The upper head of a walking toy robot nods on its fixed jaw. It has a left half, a right half and a face plate, and this is the left half. Measure from the hinge axis, 121.5 mm above the floor, and out from the middle.
- Right half: meets it at the middle plane.
- Jaw: a fixed Ø3 mm pivot pin ends 29.6 mm out, with a Ø4 shoulder at 28.0. The jaw's top is 2.9 mm above the axis and 25.5 mm out.
- A hook on the jaw, 24.5 to 27 mm out and 13.2 to 20.2 forward, has its underside 10.1 mm up. It must stop the head at about 12°.
- Face plate: 46.6 mm wide, top 35.6 mm up, back face 33.8 mm forward. A child may pull its nose with 90 N.
- The toy may be 200 mm tall and falls 850 mm.
- 100,000 a year.

The head is split at its middle, so this half is a shell that opens inward and leaves an injection mould sideways. ABS bonds well with solvent cement, which joins the halves round the jaw's pivots and needs no screws in view. Walls are 1.2 mm.

The pivot hole is Ø3.3, for 0.15 mm of play a side. Two small tabs at the back reach 2.5 mm across the joint and line the halves up while the cement sets.

Two ribs, 10.5 and 26.5 mm above the hinge, back the face plate and give it a bonding seat.

A short rib 6 mm up lies under the jaw's hook. It has 4.1 mm to rise at 20.2 mm from the hinge, which is about 12°. It reaches in to 24.9 mm, so it overlaps the hook by 2.1 mm.

A crest and a finned ear give the robot its look. The crest ends 52 mm above the hinge, or about 173 mm from the floor.

The part in CadQuery (millimetres):

```python
"""Left head. z is measured from the floor and x from the middle; the robot faces -y, and the hinge axis lies at y = 18, z = 121.5."""

import functools
import math
import cadquery as cq

wall = 1.2
draft = 1
shut_draft = 3  # edges of openings, where steel shuts on steel
play = 0.15  # a side, on moulded journals
hinge_y = 18
hinge_z = 121.5
trunnion_d = 3
head_edge_z, head_top, head_front, head_back = 125.6, 165.6, -18.3, 31
head_side_view = [(head_front - 0.6, 112), (head_back, 112), (head_back, head_top + 2, 9), (head_front + 2, head_top - 0.2, 9)]
head_half, head_lean, head_corner = 29.4, 4.1, 8
skirt_y, skirt_z = 12, 117.5
face_seat_z, head_tab_z = (132, 148), (132, 150)
stop_rib_x, stop_rib_y, stop_rib_z = 24.9, (-3.8, 3.5), (126, 127.5)  # meets the hook
crest_side_view = [(-7.5, 160), (24, 160), (21, 173.6, 5.5), (-4.5, 172.6, 5.5)]
crest_half, crest_corner = 15.6, 4.8
ear_y, ear_z, ear_half, ear_proud, ear_nose = 1.5, 134, 6.8, 9.2, 4
fin_t, fin_pitch, fin_count, fin_depth = 1.7, 2.9, 5, 1.2
frame_y = -20.5
face_y = -17
frame_top = 157.1
frame_front_view = [(9.6, 120.3, 34), (23.2, 127, 5), (23.4, 141, 45), (17.2, frame_top - 0.5, 4)]


def tan(angle):
    return math.tan(math.radians(angle))


def facing(y):
    """The sketch plane (x, z) at y; it extrudes toward the front."""
    return cq.Plane.named("XZ", (0, y, 0))


def beside(x):
    """The sketch plane (y, z) at x; it extrudes toward the robot's left."""
    return cq.Plane.named("YZ", (x, 0, 0))


def offset(plane, distance):
    """The plane moved along its normal."""
    return cq.Plane(plane.origin + plane.zDir * distance, plane.xDir, plane.zDir)


def both_sides(corners):
    return corners + [(-u, *rest) for u, *rest in reversed(corners) if u]


def oblong(u0, u1, v0, v1, radius=0):
    return [(u0, v0, radius), (u1, v0, radius), (u1, v1, radius), (u0, v1, radius)]


def outline(plane, corners, inset=0):
    """A closed wire of straight lines with rounded corners, moved inward by inset."""
    points = [cq.Vector(*c[:2]) for c in corners]
    if sum(a.cross(b).z for a, b in zip(points, points[1:] + points[:1])) < 0:
        return outline(plane, corners[::-1], inset)
    turns = []
    for k, corner in enumerate(corners):
        come, go = (points[k] - points[k - 1]).normalized(), (points[(k + 1) % len(points)] - points[k]).normalized()
        turn = math.atan2(come.cross(go).z, come.dot(go))
        inward = cq.Vector(0, 0, 1).cross(come + go).normalized()
        at = points[k] + inward * (inset / math.cos(turn / 2))
        radius = max(corner[2] - math.copysign(1, turn) * inset, 0) if len(corner) > 2 and corner[2] else 0
        reach = radius * abs(math.tan(turn / 2))
        turns.append((at - come * reach, at + inward * math.copysign(radius / math.cos(turn / 2) - radius, turn), at + go * reach))
    path = cq.Workplane(plane).moveTo(turns[0][0].x, turns[0][0].y)
    for (start, middle, end), following in zip(turns, turns[1:] + turns[:1]):
        if (end - start).Length > 1e-6:
            path = path.threePointArc((middle.x, middle.y), (end.x, end.y))
        if (following[0] - end).Length > 1e-6:
            path = path.lineTo(following[0].x, following[0].y)
    return path.wire()


def loft(sections):
    """A ruled loft through the outlines."""
    return cq.Workplane(obj=cq.Solid.makeLoft([section.val() for section in sections], True))


def drafted(plane, corners, depth, angle=draft, inset=0):
    """The two outlines of a drafted extrusion, for a ruled loft."""
    return [outline(plane, corners, inset), outline(offset(plane, depth), corners, inset + abs(depth) * tan(angle))]


def slanted_end(x, z, lean):
    """The plane through (x, z) that leans inward as it rises."""
    return cq.Plane((x, 0, z), (0, 1, 0), (1, 0, tan(lean)))


def rounded_half(side_view, end, corner, inset=0, start=0):
    """A side view drawn out along x with draft, ended by a plane and rounded there."""
    beyond = cq.Workplane(offset(end, -inset)).rect(200, 200).extrude(60)
    form = loft(drafted(beside(start), side_view, 45 - start, inset=inset)).cut(beyond)
    rim = form.faces(cq.selectors.DirectionMinMaxSelector(end.zDir)).edges()
    arcs = [e for e in rim.vals() if e.geomType() != "LINE"]

    def is_open(e):
        return e.geomType() == "LINE" and abs(e.tangentAt(0).y) > 0.9 and not any(e.distance(arc) < 1e-3 for arc in arcs)

    return rim.filter(lambda e: not is_open(e)).fillet(corner - inset)


@functools.cache
def head_form(inset=0):
    """The left half of the head with its crest and ear; with an inset, the room in it."""
    side = slanted_end(head_half, head_edge_z, head_lean)
    ear = cq.Plane(side.origin + side.yDir * (ear_z - head_edge_z), (0, 1, 0), side.zDir)
    form = rounded_half(head_side_view, side, head_corner, inset).union(
        rounded_half(crest_side_view, slanted_end(crest_half, head_top, 10), crest_corner, inset)
    )
    if inset:
        return form.union(
            loft(
                [
                    outline(offset(ear, -inset - 0.2), oblong(ear_y - 1.2, ear_y + fin_count * fin_pitch, -ear_half + 2, ear_half - 2), inset - 0.5),
                    outline(offset(ear, ear_proud - fin_depth - 2 * inset), oblong(ear_y + 1, ear_y + fin_count * fin_pitch - 2, -0.6, 0.6)),
                ]
            )
        )
    # the ear: a ridge, grooved into fins, behind a half cone
    across = cq.Plane(ear.origin, ear.yDir, (0, 1, 0))
    ridge = [(ear_half + 0.6, -0.8), (0, ear_proud + 1, 2.4), (-ear_half - 0.6, -0.8)]
    core = [(ear_half + 0.6 - fin_depth, -0.8), (0, ear_proud + 1 - 1.4 * fin_depth, 2), (fin_depth - ear_half - 0.6, -0.8)]
    for section, spans in (
        (core, [(0, fin_count * fin_pitch)]),
        (ridge, [(k * fin_pitch - fin_t / 2, k * fin_pitch + fin_t / 2) for k in range(fin_count + 1)]),
    ):
        profile = outline(across, section).extrude(40, both=True)
        for near, far in spans:
            fin = loft(drafted(offset(ear, -1), oblong(ear_y + near, ear_y + far, -10, 10), ear_proud + 2))
            form = form.union(fin.intersect(profile))
    nose = loft(
        [
            cq.Workplane(offset(ear, -0.8)).moveTo(ear_y, 0).ellipse(ear_nose, ear_half - 0.4),
            cq.Workplane(offset(ear, ear_proud - 1.2)).moveTo(ear_y - 0.3, 0).ellipse(0.9, 1),
        ]
    )
    return form.union(nose)


def below_head():
    """All that lies below the head's edge and its skirt."""
    edge = [(-45, 90), (55, 90), (55, skirt_z), (skirt_y + 2, skirt_z, 2.4), (skirt_y, head_edge_z, 2.4), (-45, head_edge_z)]
    return loft([outline(beside(x), edge, (head_half - x) * tan(shut_draft)) for x in (-3, 60)])


def face_window(back_y):
    corners = both_sides([(23.3, 90), *frame_front_view[2:], (0, frame_top + 0.15)])
    return outline(facing(back_y), corners, -0.1).extrude(40)


def head_half_shell():
    # ribs: the face is cemented against two, and one stops the mouth
    seats = loft(drafted(beside(head_half), oblong(*stop_rib_y, *stop_rib_z), stop_rib_x - head_half, 0.6))
    for z in face_seat_z:
        seats = seats.union(loft(drafted(beside(head_half), oblong(frame_y, face_y + 5.5, z - 0.6, z + 0.6), 18 - head_half, 0.6)))
    seats = seats.intersect(head_form(wall / 2)).cut(face_window(face_y + wall))
    trunnion_hole = cq.Workplane(beside(head_half - 4)).moveTo(hinge_y, hinge_z).circle(trunnion_d / 2 + play).extrude(6)
    return (
        head_form()
        .cut(head_form(wall))
        .cut(below_head())
        .cut(face_window(face_y + 3.5))
        .union(seats)
        .cut(trunnion_hole)
    )


back = head_back - wall
head = head_half_shell()
# ribs whose ends reach into the other half and set it
for z in head_tab_z:
    rib = loft(
        [
            outline(beside(0), oblong(back - 1.3, back + 1, z - 0.45, z + 0.45)),
            outline(beside(head_half), oblong(back - 2.2, back + 1, z - 0.75, z + 0.75)),
        ]
    )
    head = head.union(rib.intersect(head_form(wall / 2)))
for z in head_tab_z:
    tab = loft(
        [
            outline(beside(0), oblong(back - 1.3, back - 0.1, z - 0.45, z + 0.45)),
            outline(beside(-2.5), oblong(back - 1.25, back - 0.3, z - 0.42, z + 0.42)),
        ]
    )
    head = head.union(tab)

result = head
```
